When a child in our standing wheelchair goes limp, the chest falls forward against a steel plate at the rear of the tray. That plate needs a pad. One a chair, 150 a year.

The plate is flat, 130 mm wide and 173 mm high, with 14 mm corner radii. Its screws are sunk flush, so the whole face can be used for fixing. The push is 400 N, straight into the pad, and a child may lean there for a lesson at a time. Expect dribble, food and daily disinfectant wipes. To either side, belts close round the trunk, so the pad shouldn't grow past the plate.

The pad has to spread 400 N and survive daily wiping. Integral-skin foam from a shut mould has a closed skin and no seams that could hold food or press on the chest.

I give it the plate's own outline, 130 x 173 mm with 14 mm corners, since it may not grow past it and any less would bare the steel. It is 14 mm thick. After the draft and the rounded edge, a flat of about 115 x 158 mm remains, so the full push comes to 400 / 18,170 mm² = 22 kPa.

The front edge is rounded at 7 mm, half the thickness, so no line digs into the ribs when the child leans askew. The sides have 2 degrees of draft for the mould. The back is flat and glued over its whole face.

The model, in FreeCAD:

```python
"""Chest pad."""

import math
import FreeCAD as App
import Part
from FreeCAD import Vector

CHEST_PLATE = (130, 173, 1001)


def centred(w, h, r, z=0):
    x, y = w / 2, h / 2
    a, b = x - r, y - r
    up = Vector(0, 0, 1)
    return Part.Wire([
        Part.makeLine(Vector(x, -b, z), Vector(x, b, z)),
        Part.makeCircle(r, Vector(a, b, z), up, 0, 90),
        Part.makeLine(Vector(a, y, z), Vector(-a, y, z)),
        Part.makeCircle(r, Vector(-a, b, z), up, 90, 180),
        Part.makeLine(Vector(-x, b, z), Vector(-x, -b, z)),
        Part.makeCircle(r, Vector(-a, -b, z), up, 180, 270),
        Part.makeLine(Vector(-a, -y, z), Vector(a, -y, z)),
        Part.makeCircle(r, Vector(a, -b, z), up, 270, 360),
    ])


thick = 14
edge = 7
inset = thick * math.tan(math.radians(2))

bottom = centred(*CHEST_PLATE[:2], 14)
top = centred(CHEST_PLATE[0] - 2 * inset, CHEST_PLATE[1] - 2 * inset, 14 - inset, thick)
pad = Part.makeLoft([bottom, top], True, True)

result = pad.makeFillet(edge, [e for e in pad.Edges if e.CenterOfMass.z > thick - 0.01])
Part.show(result)
```
